A truck-mounted swing arm stands on an upright post. The post's foot needs stiffening against the base plate.

- Post: stainless tube, 90 mm outside, 4 mm wall, welded to the middle of the plate.
- Plate: mild steel, 12 mm thick; its edge lies 125 mm from the post's axis.
- One stiffener stands on each of the plate's four centre lines. Bolts with 24 mm washers sit at 100/100 mm from the axis.
- The weld round the post's foot has legs of up to 6 mm and must not be cut into.
- A cable clip sits on the post 230 mm above the plate.
- Load: 770 N m tilting moment, from any direction on the arm's side.
- Outdoors on a vehicle, wet and salted.
- 120 a year.

The stiffener has to turn the post's bending into push and pull on the plate. A triangular plate does this with two straight weld seams. If one opposite pair took all 770 N m at 86 mm from the axis, each would carry 4.5 kN. On a 62 × 6 mm foot that is 12 MPa, so 6 mm S235 is ample.

It reaches 72 mm out, which leaves 8 mm of base plate for the end of the weld, and 150 mm up, below the clip. The inner corner is cut off at 10 × 10 mm, so it clears the 6 mm weld round the post. The two tips end in 12 mm flats instead of points: a point would burn away, and a flat lets the weld run round the end.

The outline is laser-cut, tumbled to break its edges, and powder coated with the base after welding.

The part in OpenSCAD (millimetres):

```openscad
// Gusset, drawn lying flat: x = 0 is the post's wall, 45 from its axis, and y = 0 the plate's top face.

$fn = 96;

gusset_w = 72;
gusset_h = 150;
gusset_t = 6;

linear_extrude(gusset_t)
    polygon([
        [10, 0],
        [gusset_w, 0],
        [gusset_w, 12],
        [12, gusset_h],
        [0, gusset_h],
        [0, 10]
    ]);
```
